A toothed belt, HTD 5M and 9 mm wide, drives the elbow reducer of a robot arm. This part takes the belt's pull into the reducer's input and must turn once for every 1.25 turns of the motor, whose pulley has 24 teeth and flanges that guide the belt. The input hub's face, the datum, is Ø38 with a Ø16 spigot 2 mm high and four M4 threads on Ø28. The belt's middle runs 5 mm above that face, and a cover lies 12.5 mm above it. Peak torque is about 3 N m and speed 4800 rpm, in a dry closed space. The yearly need is 800.

The ratio gives 24 x 1.25 = 30 teeth. The peak pull is 3 / 0.0239 = 126 N, which aluminium carries easily, and a light pulley costs the motor less torque in each start. It is sawn from 6061 pulley bar, whose teeth are already formed, then turned and drilled.

It is 10 mm long, which centres a 9 mm belt 5 mm above the hub and leaves 2.5 mm to the cover. It needs no flanges, since the motor pulley guides the belt.

The bore is Ø16, to centre on the spigot. Four M4 screws clamp it to the hub's face, so no key is needed. Their counterbores are Ø8 and 4 mm deep: the heads end flush, 6 mm of metal stays under them, and about 3 mm is left to the bottom of the tooth grooves.

The model, in build123d:

```python
"""J3 input pulley."""

import math
from functools import cache
from typing import NamedTuple
from build123d import *

LEAD = 0.5  # lead-in chamfer
DOWEL_GRIP = 0.02
PITCH = {2.5: 0.45, 3: 0.5, 4: 0.7, 5: 0.8, 6: 1, 8: 1.25, 10: 1.5}
CORE_DRILL = {2.5: 2.05, 3: 2.5, 4: 3.3, 5: 4.2, 6: 5, 8: 6.8, 10: 8.5}
CLEAR = {2.5: 2.9, 3: 3.4, 4: 4.5, 5: 5.5, 6: 6.6, 8: 9, 10: 11}
POINT, BREAKOUT = 0.182, 0.5  # height of a 140 degree drill point, per diameter; how far a drill passes its depth


def top(z, x=0, y=0):
    return Plane((x, y, z), (1, 0, 0), (0, 0, 1))


def under(z, x=0, y=0):
    return Plane((x, y, z), (-1, 0, 0), (0, 0, -1))


def rear(x, y=0, z=0):
    return Plane((x, y, z), (0, 1, 0), (1, 0, 0))


def moved(place, face):
    return Plane(place * face.location)


def polar(diameter, angles):
    return tuple((diameter / 2 * math.cos(math.radians(a)), diameter / 2 * math.sin(math.radians(a))) for a in angles)


def circle_of(diameter, count, start=0):
    return polar(diameter, [start + 360 * k / count for k in range(count)])


CENTRE = ((0, 0),)


class Holes(NamedTuple):
    """Holes from a face: "drill", "tap" (blind), "tap through", "ream", "sink" (flat floor), "dimple" or "bore" (a seat with a lead-in)."""
    kind: str
    face: Plane
    spots: tuple
    d: float
    depth: float
    countersink: float = 0


class Flat(NamedTuple):
    """A milled face: all is taken off up to height, within a rounded rectangle, but for a spigot of diameter keep."""
    face: Plane
    width: float
    length: float
    radius: float
    height: float
    keep: float = 0


def revolved(profile):
    """A solid about z from (radius, z) corners."""
    with BuildPart() as solid:
        with BuildSketch(Plane.XZ):
            with BuildLine():
                Polyline(*profile, close=True)
            make_face()
        revolve(axis=Axis.Z)
    return solid.part


def chamfered(corners):
    """Breaks each corner given as (radius, z, size)."""
    out = []
    for k, corner in enumerate(corners):
        if len(corner) == 2:
            out.append(corner)
            continue
        for other in (corners[k - 1], corners[(k + 1) % len(corners)]):
            share = corner[2] / math.dist(corner[:2], other[:2])
            out.append(tuple(a + (b - a) * share for a, b in zip(corner[:2], other[:2])))
    return out


def pilot_drill(kind, d, depth):
    """For a tapped or reamed hole: how deep tap or reamer go, and the size and depth of the drill before them."""
    if kind == "ream":
        return depth + 1, round(d - 0.2, 1) if d < 13 else round(d) - 0.25, depth + 2
    full = depth + 2 * PITCH[d] * (kind == "tap through")
    return full, CORE_DRILL[d], full + (3 if kind == "tap" else 2) * PITCH[d]


@cache
def hole_shape(kind, d, depth, countersink):
    r = d / 2
    if kind == "bore":
        return revolved([(0, 0), (r + LEAD, 0), (r, -LEAD), (r, -depth), (0, -depth)])
    if kind == "sink":
        return revolved([(0, 0), (r, 0), (r, -depth), (0, -depth)])
    if kind == "dimple":
        return revolved([(0, 0), (r, 0), (r, -depth), (0, -depth - 0.3 * d)])
    if kind == "drill":
        return revolved([(0, 0), (r, 0), (r, -depth - BREAKOUT), (0, -depth - BREAKOUT - POINT * d)])
    full, core, end = pilot_drill(kind, d, depth)
    mouth = [(countersink / 2, 0), (r, r - countersink / 2)] if countersink else [(r, 0)]
    return revolved([(0, 0), *mouth, (r, -full), (core / 2, -full), (core / 2, -end), (0, -end - POINT * core)])


def outline(width, length, radius):
    with BuildSketch() as sketch:
        if radius == 0:
            Rectangle(width, length)
        elif 2 * radius >= max(width, length):
            Circle(radius)
        elif 2 * radius >= min(width, length):
            SlotOverall(max(width, length), 2 * radius, rotation=90 * (length > width))
        else:
            RectangleRounded(width, length, radius)
    return sketch.sketch


def prism(face, sketch, amount, taper=0, edge=0):
    """The sketch raised from a face, with draft and a rounded end."""
    with BuildPart() as solid:
        extrude(sketch.face(), amount, dir=(0, 0, 1), taper=taper)
        if edge:
            fillet(solid.faces().sort_by(Axis.Z)[-1].edges(), edge)
    return solid.part.solid().moved(face.location)


def cut(*solids):
    add(list(solids), mode=Mode.SUBTRACT)


def machine(*features):
    """Takes milled faces and holes off the piece that is being built."""
    for feature in features:
        if isinstance(feature, Flat):
            sketch = outline(feature.width, feature.length, feature.radius)
            cut(prism(feature.face, sketch - outline(feature.keep, feature.keep, feature.keep / 2) if feature.keep else sketch, feature.height))
        else:
            with Locations(feature.face), Locations(*feature.spots):
                add(hole_shape(feature.kind, feature.d, feature.depth, feature.countersink), mode=Mode.SUBTRACT)


class Motor(NamedTuple):
    """Face at z = 0, shaft up, sockets toward +x or on the rear end."""
    watts: int
    torque: float
    side: float
    pilot: float
    circle: float
    screw: float
    flange: float
    shaft: float
    shaft_length: float
    key: float
    stator: float
    brake: float
    encoder: float
    encoder_d: float
    grams: int
    end_screw: float = 0  # thread in the end of the shaft
    rear_sockets: bool = False

    @property
    def spots(self):
        return circle_of(self.circle, 4, 45)

    @property
    def sockets(self):
        """Middles of the power socket and the encoder socket."""
        if self.rear_sockets:
            return tuple((SOCKET_WIDTH - 2, side * (SOCKET_WIDTH / 2 + 2), -self.stator - self.brake - self.encoder - SOCKET / 2) for side in (1, -1))
        return (self.side / 2 + SOCKET / 2, 0, -self.stator - self.brake / 2), (self.encoder_d / 2 + SOCKET / 2, 0, -self.stator - self.brake - self.encoder / 2)

    @property
    def end_tap(self):
        return Holes("sink", top(self.shaft_length), CENTRE, self.end_screw, 2.4 * self.end_screw)


SOCKET = 6
SOCKET_WIDTH = 12


class Reducer(NamedTuple):
    """Flange from z = 0 up; the output faces up, the input down."""
    size: int
    ratio: int
    flange_d: float
    flange: float
    body_d: float
    back: float
    nose: float
    proud: float
    flange_screw: float
    flange_spots: tuple
    output_d: float
    output_screw: float
    output_spots: tuple
    bore: float
    grams: int
    tilt: int  # N m that its crossed roller bearing is rated for
    hub_d: float = 0
    spigot: float = 0
    hub_screw: float = 0
    hub_spots: tuple = ()
    motor: Motor = None
    tube: float = 0  # how far the output's cable tube stands out of the input hub
    nose_d: float = 0  # where it is not body_d
    sunk: float = 0  # depth of the counterbores in the flange
    port: tuple = ()  # radius and angle of the grease port: on the back, or on the flange's rim
    drain: float = 0  # thread of the oil drain: through the output on its screw circle, opposite the dowel
    slip: float = 0  # play of the dowel in the output, where it is not the usual 0.03

    @property
    def out(self):
        return self.flange + self.nose + self.proud

    @property
    def hub(self):
        return -self.back - 1

    @property
    def pitch_r(self):
        return self.size * 1.27

    @property
    def roller(self):
        return self.size / 10 - 0.4

    @property
    def output_taps(self):
        return Holes("sink", top(self.out), self.output_spots, self.output_screw, 2.2 * self.output_screw)

    @property
    def dowel(self):
        """Diameter and length of the pin that clocks the output; half of it stands out."""
        return (DOWEL, DOWEL_LENGTH) if self.size >= 25 else SMALL_DOWEL

    @property
    def dowel_spots(self):
        return ((0, math.hypot(*self.output_spots[0])),)

    def dowel_hole(self, face, depth):
        """In the piece that the output drives: the dowel is pressed into that on the bench, and slips into the output."""
        return Holes("ream", face, self.dowel_spots, self.dowel[0] - DOWEL_GRIP, depth)

    @property
    def port_tap(self):
        r, angle = self.port
        return Holes("sink", moved(Rot(0, 0, angle), rear(r, 0, self.flange / 2) if 2 * r == self.flange_d else under(-self.back, r)), CENTRE, GREASE_WAY if self.motor else NIPPLE, PORT_DEPTH)

    @property
    def drain_tap(self):
        return Holes("sink", top(self.out), tuple((x, -y) for x, y in self.dowel_spots), self.drain, self.out - self.levels[2])

    @property
    def hub_taps(self):
        return Holes("sink", under(self.hub), self.hub_spots, self.hub_screw, 2.2 * self.hub_screw)

    @property
    def motor_taps(self):
        return Holes("sink", under(-self.back), self.motor.spots, self.motor.screw, 2.2 * self.motor.screw)

    @property
    def levels(self):
        """Start and end of the toothed band, floor of the cup, middle of the rollers."""
        start, floor = -self.back + (5 if self.motor else 2.5), self.out - 2.2 * self.output_screw - 2
        return start, start + (floor - start) * 0.55, floor, (floor + self.out - self.proud - 2) / 2


DOWEL = 5
DOWEL_LENGTH = 12
SMALL_DOWEL = (3, 8)
NIPPLE = 4
PORT_DEPTH = 6.5
GREASE_WAY = 2.5
R3 = Reducer(25, 80, 107, 7, 86, 0, 33, 3, 4, circle_of(96, 12, 15), 70, 5, circle_of(56, 8, 22.5), 12, 1700, 156, 38, 16, 4, circle_of(28, 4, 45), port=(38, 90))


class Stage(NamedTuple):
    pitch: float
    driver: int
    driven: int
    length: float
    width: float

    @property
    def centres(self):
        free = self.length - self.pitch * (self.driver + self.driven) / 2
        return (free + math.sqrt(free ** 2 - 2 * (self.pitch * (self.driven - self.driver) / math.pi) ** 2)) / 4

    @property
    def cord(self):
        """From the tooth tips to the belt's pitch line."""
        return {5: 0.57, 3: 0.38}[self.pitch]

    def tip(self, teeth):
        return round(self.pitch * teeth / math.pi / 2 - self.cord, 2)

    def blank(self, teeth):
        """The radius at which a turning tool passes the teeth."""
        return self.tip(teeth) + 0.2

    @property
    def rim_seat(self):
        return RIM_SEATS[self.pitch * self.driver > 100]


BELT3 = Stage(5, 24, 30, 490, 9)
GROOVE = {5: (1.6, 2.2, 0.5), 3: (0.95, 1.28, 0.3)}  # HTD 5M and 3M pulleys: radius and depth of a groove, radius at the tips
RIM_SEATS = (19, 32)


@cache
def pulley_bar(stage, teeth):
    """The section of HTD pulley bar; a tooth stands on +x."""
    (radius, depth, crest), tip = GROOVE[stage.pitch], stage.tip(teeth)
    middle, crests = tip - depth + radius, tip - crest
    spread = math.degrees(math.acos((middle ** 2 + crests ** 2 - (radius + crest) ** 2) / (2 * middle * crests)))
    spot = lambda r, angle: Vector(polar(2 * r, [angle])[0])
    with BuildSketch() as section:
        with BuildLine():
            for k in range(teeth):
                angle = 360 * (k + 0.5) / teeth
                mouth = [spot(tip, angle + side * spread) for side in (-1, 1)]
                flank = [(spot(middle, angle) * crest + spot(crests, angle + side * spread) * radius) / (radius + crest) for side in (-1, 1)]
                RadiusArc(mouth[0], flank[0], -crest)
                ThreePointArc(flank[0], spot(tip - depth, angle), flank[1])
                RadiusArc(flank[1], mouth[1], -crest)
                RadiusArc(mouth[1], spot(tip, angle + 360 / teeth - spread), -tip)
        make_face()
    return section.sketch


def from_pulley_bar(stage, teeth, profile):
    """What turning to the profile leaves of the bar."""
    levels = [z for _, z in profile]
    with BuildPart() as pulley:
        add(prism(top(min(levels) - 1), pulley_bar(stage, teeth), max(levels) - min(levels) + 2))
        add(revolved(profile), mode=Mode.INTERSECT)
    return pulley.part


def input_pulley_profile(stage, g):
    """It seats on the reducer's hub at z = 0."""
    bore, tip, length = g.spigot / 2, stage.blank(stage.driven), stage.width + 1
    return chamfered([(bore, length, LEAD), (tip, length), (tip, 0), (bore, 0, LEAD)])


def input_pulley_cuts(stage, g):
    face, size = top(stage.width + 1), g.hub_screw
    return {"Screw holes": Holes("drill", face, g.hub_spots, CLEAR[size], stage.width + 1), "Counterbores": Holes("sink", face, g.hub_spots, 2 * size, size)}


@cache
def make_input_pulley(stage, g):
    with BuildPart() as pulley:
        add(from_pulley_bar(stage, stage.driven, input_pulley_profile(stage, g)))
        machine(*input_pulley_cuts(stage, g).values())
    return pulley.part


result = make_input_pulley(BELT3, R3)
```
